Three legs and the hot end of a small indoor printer meet in this piece, of which two are made a year. From the centre of the heat sink's top (x right, y rearward, z up), the legs' eyes, 25 mm across, turn 0.5 mm off hinge faces at (±32.6, 25.8, 0), which look outward and forward on level axes 48° from x, and at (−0.5, 29.5, 2.9), which looks up and left, 40° from vertical; each turns on an M5 screw in an 8 mm steel bush 9 mm long, with a 14 mm flange, 1.5 mm thick, let into the hinge face, and behind it a 15 mm washer on a 14 mm shim, 0.5 mm thick, let into the rear face. The sink, 20 × 12 × 25 mm, takes two M3 screws from the front at x ±7, z −3; a fan clamp 30 mm wide fills y −14 to 6 below z 0, with M3 screws at x ±12, z −6.5; the tube enters from above by a 7 mm collet that stands 3.5 mm out of the sink, the leads leave rearward, the middle hinge carries 8 N, the sink reaches 50 °C, and the heater block, whose top is at z −27.5, reaches 230 °C.

With the sink at 50 °C and the heater close below, I choose ABS, printed solid on its underside. The bush seats are reamed and spot-faced afterwards, because three hinge directions must be true to one another.

The body is 36 mm wide and 26 mm high and straddles the fan clamp. Its 10.5 mm rear wall holds melted-in M3 inserts for sink and clamp. Below z −7, a 16 mm wide opening in that wall lets the cooling air out.

Two wings, 9 mm thick and the full 26 mm high, carry the outer hinges; 8 mm blends join them to the body. Room for the middle leg's eye is scooped out of the left wing's upper rear: 3.1 mm is left at the top edge, and the full 9 mm below z 2. Room for the middle washer takes 1.9 mm off the right wing's lower rear edge. The middle hinge sits on a lug 20 mm wide and 9 mm thick. Behind it the washer's seat is cut clear, so washer and nut can be reached.

The fan's leads pass down a 3.2 mm hole. A tail behind the right wing and a spur behind the left one take cable ties, so the cables bend beyond the head, not at it.

The model, in CadQuery:

```python
"""Platform."""

import math
import cadquery as cq

PLAY = 0.3  # a side, round what slides in a print
LEAD_IN = 0.4
SWING = 48  # outer hinges to x, in plan
LEAN = 40  # middle hinges from upright
LINK_W, LINK_T = 25, 12
SHIM_T = 0.5
LINK_GAP = 0.5
STEP = LINK_T + LINK_GAP  # from one link's face to the next
BOSS_T = 9
BUSH_D = 8
FLANGE_D = 14
FLANGE_T = 1.5
BUSH_SEAT = BUSH_D - 0.08
WASHER_D = 15
FLANGE_SEAT, WASHER_SEAT = FLANGE_D + 0.5, WASHER_D + 0.5  # spot faces
TIE_LIP = 1.5  # keeps a tie from sliding off
WRIST = cq.Vector(41, 16.5, 0)
MID_WRIST = cq.Vector(-8.5, 29.5, 12.5)
BODY_W, BODY_D, BODY_H, BROW_ROUND, WING_BLEND = 36, 16.5, 26, 4, 8
WING_L, LUG_D = 25, 20
ROOF, CHEEK_T = 3.5, 3.5
CLAMP_D = 14
CLAMP_DROP = 7.5
LEAD_AT, LEAD_HOLE = (0, 9.5), 3.2
TAIL_X = 26
TAIL_W = 5.4
TAIL_H = 4
TAIL_ENDS = (26, 52)
SPUR_L = 22
FAN_S = 30
FAN_PITCH = 24
FAN_Z = -18.5
FAN_SCREWS = [(s * FAN_PITCH / 2, FAN_PITCH / 2) for s in (-1, 1)]
SINK_W = 20
SINK_T = 12
SINK_HOLES = [(-7, -3), (7, -3)]
FIN_START = 6.5
COLLET_D = 7


def slab(x0, x1, y0, y1, z0, z1):
    return cq.Workplane("XY").box(x1 - x0, y1 - y0, z1 - z0, centered=False).translate((x0, y0, z0))


def tongue(on, length, width):
    """A boss with a round end about the hinge, and a straight root."""
    r = width / 2
    return (
        cq.Workplane(on)
        .moveTo(0, -r)
        .lineTo(length, -r)
        .lineTo(length, r)
        .lineTo(0, r)
        .threePointArc((-math.copysign(r, length), 0), (0, -r))
        .close()
        .extrude(-BOSS_T)
    )


def bush_seat(on, behind=0):
    """A reamed hole between two spot faces; the washer's is sunk through what stands so far behind the boss."""
    profile = [
        (0, -BOSS_T - behind),
        (WASHER_SEAT / 2, -BOSS_T - behind),
        (WASHER_SEAT / 2, SHIM_T - BOSS_T),
        (BUSH_SEAT / 2, SHIM_T - BOSS_T),
        (BUSH_SEAT / 2, -FLANGE_T - LEAD_IN),
        (BUSH_SEAT / 2 + LEAD_IN, -FLANGE_T),
        (FLANGE_SEAT / 2, -FLANGE_T),
        (FLANGE_SEAT / 2, 0),
        (0, 0),
    ]
    seat = cq.Workplane("XZ").polyline(profile).close().revolve(360, (0, 0), (0, 1))
    return seat.val().moved(cq.Location(on))


def outer_axis(side):
    return cq.Vector(side * math.cos(math.radians(SWING)), -math.sin(math.radians(SWING)), 0)


def sided(point, side):
    return cq.Vector(side * point.x, point.y, point.z)


MID_AXIS = cq.Vector(-math.sin(math.radians(LEAN)), 0, math.cos(math.radians(LEAN)))


def wrist_seat(wrist, axis):
    return cq.Plane(wrist - axis * STEP, cq.Vector(0, 0, 1).cross(axis), axis)


CLAMP_SCREWS = [(x, FAN_Z + z) for x, z in FAN_SCREWS]

top, inner, back = BODY_H / 2, BODY_W / 2 - CHEEK_T, SINK_T / 2
left = wrist_seat(sided(WRIST, -1), outer_axis(-1))
middle = wrist_seat(MID_WRIST, MID_AXIS)
right = wrist_seat(WRIST, outer_axis(1))

trough = (
    cq.Workplane("YZ")
    .polyline([(-CLAMP_D - 3, ROOF - 3), (4 - CLAMP_D, ROOF), (6, ROOF), (14, top + 4), (-CLAMP_D - 3, top + 4)])
    .close()
    .extrude(inner, both=True)
    .edges("|X")
    .fillet(2)
    .faces("<X or >X")
    .edges()
    .fillet(1.5)
)

platform = (
    cq.Workplane("YZ")
    .polyline([(-CLAMP_D, -CLAMP_DROP), (0, -top), (BODY_D, -top), (BODY_D, top), (7, top), (-CLAMP_D, ROOF)])
    .close()
    .extrude(BODY_W / 2, both=True)
    .edges(cq.selectors.NearestToPointSelector((0, -CLAMP_D, ROOF)))
    .fillet(BROW_ROUND)
)
for side, wing in ((1, left), (-1, right)):
    platform = platform.union(tongue(wing, side * WING_L, BODY_H))
platform = platform.edges("|Z").filter(lambda edge: edge.Length() > top).fillet(WING_BLEND)

reach = MID_WRIST.y - BODY_D + 2
platform = platform.union(tongue(middle, reach, LUG_D))  # the middle wrist's lug
platform = platform.cut(trough)

platform = platform.union(slab(TAIL_X - TAIL_W / 2, TAIL_X + TAIL_W / 2, *TAIL_ENDS, -top, TAIL_H - top))
spur = [(0, 0), (-SPUR_L, 0), (-SPUR_L, TAIL_H + TIE_LIP), (TIE_LIP - SPUR_L, TAIL_H + TIE_LIP), (TIE_LIP - SPUR_L, TAIL_H), (0, TAIL_H)]
platform = platform.union(
    cq.Workplane(left)
    .workplane(offset=-BOSS_T)
    .polyline([(x, y - top) for x, y in spur])
    .close()
    .extrude(TAIL_W)
)

for seat, behind in ((left, 0), (middle, BODY_H), (right, 0)):
    platform = platform.cut(bush_seat(seat, behind))
# room for the middle forearm's eye
platform = platform.cut(cq.Workplane(middle).circle((LINK_W + 2) / 2).extrude(2 * STEP))

# Room for the head clamp and the heat sink, which is screwed to its back wall; the cooling air leaves under that wall
platform = platform.cut(slab(-FAN_S / 2 - PLAY, FAN_S / 2 + PLAY, -CLAMP_D, back, -top, 0))
platform = platform.cut(slab(2 - SINK_W / 2, SINK_W / 2 - 2, back, BODY_D + 1, -top, -FIN_START - 0.5))
platform = platform.cut(cq.Workplane("XY").circle(COLLET_D / 2 + PLAY).extrude(top))
# M3 heat-set inserts
platform = platform.cut(
    cq.Workplane("XZ", origin=(0, back, 0)).pushPoints(CLAMP_SCREWS + SINK_HOLES).circle(2).extrude(-8.5)
)
# the fan's leads go down it, and out under the lug
platform = platform.cut(cq.Workplane("XY").center(*LEAD_AT).circle(LEAD_HOLE / 2).extrude(top, both=True))

result = platform
```
